This is the fixed half of a hidden door hinge on a wash-down cabinet. All sizes are from the pin axis, with the door shut.

The cabinet offers two 1.52 stainless faces, neither of which may be pierced: a rim 9.1 behind the axis and a lip 12.5 to its inner side, meeting in an inside radius of 1.5. The door's foam seal lies 5 in front, over everything more than 6 to the inner side. The door's side wall passes 4.5 to the outer side, and its rear edge reaches 3.5 behind. The foot of the door's knuckle runs past 5 in front, between the foam and the side wall, and turns with the door.

The door turns 120 degrees on a 4.9 pin. Its knuckle is 29 long, sweeps up to 4.5 to the inner side of the axis, and needs 1 of end play. It rests here with its weight, and a knock on the open door loads each hinge with about 880 N.

The corner between rim and lip gives two faces at right angles, so the leaf has a solid stem, 6 thick, that fits into it and is welded to both. Two ears reach from the stem to the pin and hold it on both sides of the knuckle. With 440 N an ear, bearing on 4.9 x 10 is about 9 MPa.

The leaf is 50 long: two ears of 10 and a notch of 30, which gives the end play. It is 304, to weld to the cabinet, milled from flat bar in two set-ups. Both ears are reamed to 5 in line.

The front is 4 ahead of the axis, 1 short of the foam. A 2.5 bevel there takes the weld bead, so it doesn't touch the seal. A 1.2 chamfer clears the sheet's bend. The undercut at 30 degrees behind the ears lets the door's rear edge swing in.

The model, in FreeCAD:

```python
"""Body leaf. A stem in the corner of rim and lip, welded to both, with two ears that reach over to the pin."""

from math import cos, radians, sin, tan

import FreeCAD as App
import Part
from FreeCAD import Vector

SHEET = 1.52
WIDTH = 300
RIM = 20
LIP = 16
CLEAR_W = WIDTH - 2 * RIM
DOOR_EDGE = 15
GASKET_T = 5
SQUEEZE = 1.9  # by the lip; hinge play and the door's bow leave about 27 to 35% of the gasket's thickness
DOOR_FACE = LIP + GASKET_T - SQUEEZE + SHEET  # outer face ahead of the rim, shut
HINGE_L = 50
EAR_L = 10
PIN_FROM_SIDE, PIN_FROM_EDGE = 6, 3.5  # from the door's side and from its rear edge
PIN_X, PIN_Y = WIDTH / 2 - PIN_FROM_SIDE, DOOR_EDGE - PIN_FROM_EDGE - DOOR_FACE
KNUCKLE_R = 4
STEM_NEAR, STEM_FAR = 6.5, PIN_X - CLEAR_W / 2 - SHEET  # it lies against the lip
THROAT_ANGLE = 30  # undercut that the door's edge swings into
THROAT_Y = (KNUCKLE_R - STEM_NEAR * sin(radians(THROAT_ANGLE))) / cos(radians(THROAT_ANGLE))
NOTCH_L, NOTCH_FLOOR = HINGE_L - 2 * EAR_L, 5  # open to the front
HEEL = 1.2  # chamfer that clears the sheet's bend
WELD_BEVEL = 2.5  # keeps the bead on the lip clear of the gasket
PIN_BORE = 5

throat_x = -KNUCKLE_R * tan(radians(THROAT_ANGLE / 2))
z0 = -HINGE_L / 2
outline = Part.makePolygon([Vector(x, y, z0) for x, y in (
    (0, KNUCKLE_R), (throat_x, KNUCKLE_R), (-STEM_NEAR, THROAT_Y), (-STEM_NEAR, -PIN_Y),
    (-STEM_FAR + HEEL, -PIN_Y), (-STEM_FAR, -PIN_Y - HEEL),
    (-STEM_FAR, -KNUCKLE_R + WELD_BEVEL), (-STEM_FAR + WELD_BEVEL, -KNUCKLE_R), (0, -KNUCKLE_R),
)])
knuckle = Part.Arc(Vector(0, -KNUCKLE_R, z0), Vector(KNUCKLE_R, 0, z0), Vector(0, KNUCKLE_R, z0)).toShape()
section = Part.Face(Part.Wire(outline.Edges + [knuckle]))
leaf = section.extrude(Vector(0, 0, HINGE_L))

notch = Part.makeBox(2 * NOTCH_FLOOR, 2 * NOTCH_FLOOR, NOTCH_L, Vector(-NOTCH_FLOOR, -NOTCH_FLOOR, -NOTCH_L / 2))
bore = Part.makeCylinder(PIN_BORE / 2, HINGE_L, Vector(0, 0, z0))
leaf = leaf.cut(notch).cut(bore)

result = leaf
Part.show(result)
```
